- Eight a year, for the winches of a small walking robot used indoors.
- The arm joins a winch's motor end to a flat bracket. Datum: the winch axis, with y towards the robot's centre.
- Bracket: 20 mm wide, its saddle ending at y = -35.5. It has 3 mm pin holes at (0, -28) and (0, -17); the pins reach 3.5 mm into the arm. Its 2.9 mm screw holes are at (6.5, -28) and (-6.5, -17) on every winch.
- Motor cup: 24.98 mm spigot, 40 mm flange, four M2.5 threads on a 33 mm circle at 45°.
- Wire guide: M5 stud, 26 mm from the axis and 30° off the y direction, on either hand.
- Two of the arms also strike a rubber-capped stop, 7 mm thick and centred 15.5 mm beside the axis. One meets it on the guide's side at y = 28, the other on the opposite side at y = 18.
- A landing puts up to 10 N·m on the bracket joint, in the arm's plane.

One flat shape can serve both hands if it works either way up. So the 4 mm plate has four M2.5 threads, both diagonals of the bracket's pattern, and a lead-in on both faces of its 25 mm bore. Turned over, it brings the guide to the other side.

It is milled from 6061: the outline, the H7 bore and the pin holes can then share one set-up.

The 10 N·m goes through the two pins, 11 mm apart: 910 N each, or 910 / (3 × 3.5) = 87 MPa on the hole wall, which 6061 carries. The screws only clamp.

Around the bore the outline follows the cup's 40 mm flange. An 11 mm wide ear reaches out to the guide's stud, and its tip meets one stop at y = 28. A heel with a rounded corner, 17 mm out and 18 mm up, meets the other.

The model, in FreeCAD:

```python
"""Motor arm. Serves either way up: turned over, it brings its ear to the other side."""

import math
import FreeCAD as App
import Part
from FreeCAD import Vector

M25_CLEAR = 2.9
BRACKET_W = 20
BRACKET_ROWS = (19, 30)  # from the bracket's origin, which lies WINCH_AT below the winch axis
BRACKET_DIAGONAL = 6.5
ARM_HOLES = ((BRACKET_DIAGONAL, BRACKET_ROWS[0]), (-BRACKET_DIAGONAL, BRACKET_ROWS[1]))
ARM_DOWEL = (3, 8)
SADDLE_TOP = 11.5
WINCH_AT = 47
ARM_T = 4
ARM_ROOT = SADDLE_TOP + 0.5 - WINCH_AT
ARM_SIDE = ((BRACKET_W / 2, ARM_ROOT), (BRACKET_W / 2, -30), (15.5, -19), (15.5, -8))
ARM_FILLET = 2.5
CUP_FLANGE_D = 40
CUP_SCREW_R = 16.5
CUP_PILOT = 25
ANCHOR_ANGLE = 30  # from the y direction
GUIDE_R = 26
EAR_W = 11
ARM_HEEL = (17, 18)  # out and up, across from the ear; its corner is rounded
GUIDE_CLEAR = 5.2
LEAD_IN = 0.3


def polar(r, angle):
    return r * math.cos(math.radians(angle)), r * math.sin(math.radians(angle))


def both_sides(side):
    return [*side, *[(-x, y) for x, y in reversed(side)]]


CUP_SCREWS = [polar(CUP_SCREW_R, a) for a in range(45, 360, 90)]
ARM_SCREWS = [(x, y - WINCH_AT) for x, y in ARM_HOLES]
MOTOR_ARM_SCREWS = [(s * x, y) for x, y in ARM_SCREWS for s in (1, -1)]
MOTOR_ARM_DOWELS = [(0, y - WINCH_AT) for y in BRACKET_ROWS]
EAR = polar(GUIDE_R, 90 + ANCHOR_ANGLE)


def prism(wire):
    return Part.Face(wire).extrude(Vector(0, 0, ARM_T))


def ear():
    """The ear, drawn along x and turned to its angle."""
    w = EAR_W / 2
    a, b = Vector(GUIDE_R / 2, -w, 0), Vector(GUIDE_R, -w, 0)
    c, d = Vector(GUIDE_R, w, 0), Vector(GUIDE_R / 2, w, 0)
    wire = Part.Wire([
        Part.LineSegment(a, b).toShape(),
        Part.Arc(b, Vector(GUIDE_R + w, 0, 0), c).toShape(),
        Part.LineSegment(c, d).toShape(),
        Part.LineSegment(d, a).toShape(),
    ])
    return prism(wire).rotated(Vector(0, 0, 0), Vector(0, 0, 1), 90 + ANCHOR_ANGLE)


def is_filleted(edge):
    if edge.BoundBox.ZLength < ARM_T / 2:
        return False
    x, y = edge.CenterOfMass.x, edge.CenterOfMass.y
    return (
        ARM_SIDE[2][1] + 0.01 < y < ARM_SIDE[3][1]
        or round(y) == ARM_SIDE[1][1]
        or (y > 1 and CUP_FLANGE_D / 2 - 0.01 < math.hypot(x, y) < GUIDE_R)
    )


def hole(d, x, y):
    return Part.makeCylinder(d / 2, ARM_T + 2, Vector(x, y, -1))


points = [Vector(x, y, 0) for x, y in both_sides(ARM_SIDE)]
arm = prism(Part.makePolygon(points + points[:1]))
# the flange's seam is turned into the arm
flange = Part.makeCylinder(CUP_FLANGE_D / 2, ARM_T).rotated(Vector(0, 0, 0), Vector(0, 0, 1), -90)
heel = Part.makeBox(*ARM_HEEL, ARM_T)
arm = arm.multiFuse([flange, ear(), heel]).removeSplitter()
arm = arm.makeFillet(ARM_FILLET, [e for e in arm.Edges if is_filleted(e)])

pilot_r = CUP_PILOT / 2
arm = arm.cut(hole(CUP_PILOT, 0, 0))
arm = arm.cut(Part.makeCone(pilot_r + LEAD_IN, pilot_r, LEAD_IN))
arm = arm.cut(Part.makeCone(pilot_r, pilot_r + LEAD_IN, LEAD_IN, Vector(0, 0, ARM_T - LEAD_IN)))

holes = [hole(2.5, x, y) for x, y in MOTOR_ARM_SCREWS]
holes += [hole(ARM_DOWEL[0], x, y) for x, y in MOTOR_ARM_DOWELS]
holes += [hole(M25_CLEAR, x, y) for x, y in CUP_SCREWS]
holes.append(hole(GUIDE_CLEAR, *EAR))
for h in holes:
    arm = arm.cut(h)

result = arm
Part.show(result)
```
